A child spins up a toy gyroscope by pulling a toothed cord through it. The cord drives a pinion and leaves it at the end of the pull.

From the rotor's axis:
- Pinion: 8 teeth, module 1, 25° pressure angle, shifted outward by 0.3 mm, 3 mm wide.
- The passage's back wall is at 7.5 mm. The passage is 3.5 mm high over the pinion. The cage's face beside its mouth lies 17 to 21 mm out.

Needs:
- The rotor must take up 3.6 J from a 25 N pull, and 2.0 J from half that.
- Yanks reach 60 N.
- An eight-year-old feeds it in by feel, often askew, with the pinion at any angle. It must not jam tooth on tooth.
- The grip suits a small hand and takes pegs for 7.3 mm holes on a 10 mm grid.
- It must not be pulled in past the grip.
- It packs straight in a 300 mm box.
- 50,000 a year, for indoor use.

Energy is force times stroke, so I use the box's length. Seventy-two teeth at 3.14 mm give 226 mm, of which some 210 mm pass the pinion, since the cord stops at the cage's face. A pull of 12.5 N over that is 2.6 J for the 2.0 J needed. With grip and tip the cord is 271 mm long.

It is 3.2 mm thick in the 3.5 mm passage, and its back runs 0.15 mm from the wall, which keeps the teeth in mesh. The thinnest section under the teeth, near the tip, is 1.4 × 3.2 mm, so a 60 N yank pulls it with 13 MPa. PA6 takes that and stays tough and slippery.

Feeding is the hard part. The tip is plain for nearly 7 mm and tapers on both faces, so it finds its way when held askew. The first tooth is only 1.3 mm high and pointed, and the back behind it is relieved by 0.5 mm. If it meets a pinion tooth, it can give way and drop into the next gap.

A cross bar before the teeth stops the cord at the passage. The grip is a 30 mm bar with three holes on the grid, and a fourth where it joins the cord. All of it is moulded flat in two like halves, filled from the grip.

CAD program (CadQuery, mm):

```python
"""Rip cord. Along x from the grip; y counts from the rotor's axis, as the cord lies in a passage."""

from math import pi, radians, tan
import cadquery as cq

PITCH = 10
HALF = PITCH / 2
MOUTH_D, MOUTH_DEEP, MOUTH_DRAFT = 8, 0.85, 3
BORE_D = 7.3  # the land that the pads press on has no draft
DRAFT = 1
ARM_T = 5
ARM_WEB = 1.4
PASSAGE_OUT = 7.5
MODULE = 1
TEETH = 8
SHIFT = 0.3
PRESSURE = 25
BACKLASH = 0.12
TOOTH_CLEAR = 0.15
CORD_T, CORD_TEETH, CORD_TIP, CORD_NECK, CORD_PLAY = 3.2, 72, 8, 22, 0.15
CORD_TAPER, CORD_TAPER_L = 0.9, 5  # off each face of the tip, so that it runs under the cage's ribs when it is fed askew
FIRST_TOOTH_H, FIRST_TOOTH_GIVE = 1.3, 0.5  # the first tooth is low and pointed, and the back is relieved behind it, so that it gives way
CORD_STOP, CORD_STOP_AT, CORD_CORE_D, CORD_CORE_X = (2.4, 10), 16, 2, 3.4
PITCH_R = MODULE * TEETH / 2
RACK_LINE = PITCH_R + SHIFT * MODULE
RACK_PITCH = pi * MODULE
SIDES = (1, -1)


def slope(angle):
    return tan(radians(angle))


def through_socket(length):
    """A socket with a mouth at each end, about z = 0."""
    top = length / 2
    r, mouth = BORE_D / 2, MOUTH_D / 2 - MOUTH_DEEP * slope(MOUTH_DRAFT)
    side = [(MOUTH_D / 2, 0), (mouth, MOUTH_DEEP), (r, MOUTH_DEEP + mouth - r)]
    outline = [(0, top), *[(x, top - d) for x, d in side], *[(x, d - top) for x, d in reversed(side)], (0, -top)]
    return cq.Workplane("XZ").polyline(outline).close().revolve(360, (0, 0, 0), (0, 1, 0))


tip, root, back = RACK_LINE - MODULE + BACKLASH, RACK_LINE + MODULE + TOOTH_CLEAR, PASSAGE_OUT - CORD_PLAY
gap = lambda y: RACK_PITCH / 4 + BACKLASH / 2 + (RACK_LINE - y) * slope(PRESSURE)
start = PITCH + CORD_NECK
end = start + CORD_TEETH * RACK_PITCH
middle, nose = (root + back) / 2, end + CORD_TIP
flank = [(start + (k + 0.5) * RACK_PITCH + s * gap(y), y) for k in range(CORD_TEETH) for s, y in ((-1, tip), (-1, root), (1, root), (1, tip))]
point = root - FIRST_TOOTH_H
first = [(end + RACK_PITCH / 2 - gap(y), y) for y in (point, root)]

stop = (
    cq.Workplane("XY")
    .center(PITCH + CORD_STOP_AT, middle)
    .slot2D(CORD_STOP[1], CORD_STOP[0], 90)
    .extrude(CORD_T / 2, both=True)
)
taper = (
    cq.Workplane("XZ")
    .polyline([(nose - CORD_TAPER_L, CORD_T / 2), (nose, CORD_T / 2 - CORD_TAPER), (nose, CORD_T / 2)])
    .close()
    .extrude(-PITCH)
)
cord = (
    cq.Workplane("XY")
    .polyline([
        (PITCH, tip), *flank[:-1], *first,
        (nose, root + CORD_PLAY), (nose, back - FIRST_TOOTH_GIVE - CORD_PLAY),
        (end, back - FIRST_TOOTH_GIVE), (end - 3 * RACK_PITCH, back), (PITCH, back),
    ])
    .close()
    .extrude(CORD_T / 2, both=True)
    .union(stop)
    .cut(taper)
    .cut(taper.mirror("XY"))
)

holes = [(0, middle - PITCH), (0, middle), (0, middle + PITCH), (PITCH, middle)]
inner = 2  # radius of the grip's inner corners
grip = (
    cq.Workplane("XY", origin=(0, middle, 0))
    .moveTo(-HALF, PITCH)
    .lineTo(-HALF, -PITCH)
    .tangentArcPoint((PITCH, 0))
    .lineTo(HALF, -HALF - inner)
    .tangentArcPoint((inner, inner))
    .lineTo(PITCH, -HALF)
    .tangentArcPoint((0, PITCH))
    .lineTo(HALF + inner, HALF)
    .tangentArcPoint((-inner, inner))
    .lineTo(HALF, PITCH)
    .tangentArcPoint((-PITCH, 0))
    .close()
    .extrude(ARM_T / 2, both=True, taper=DRAFT)
)
cord = cord.union(grip)

socket = through_socket(ARM_T)
for x, y in holes:
    cord = cord.cut(socket.translate((x, y, 0)))

cores = (
    cq.Workplane("XY")
    .pushPoints([(CORD_CORE_X, middle + s * HALF, k * ARM_T / 2) for s in SIDES for k in SIDES])
    .cylinder(ARM_T - ARM_WEB, CORD_CORE_D / 2)
)
result = cord.cut(cores)
```
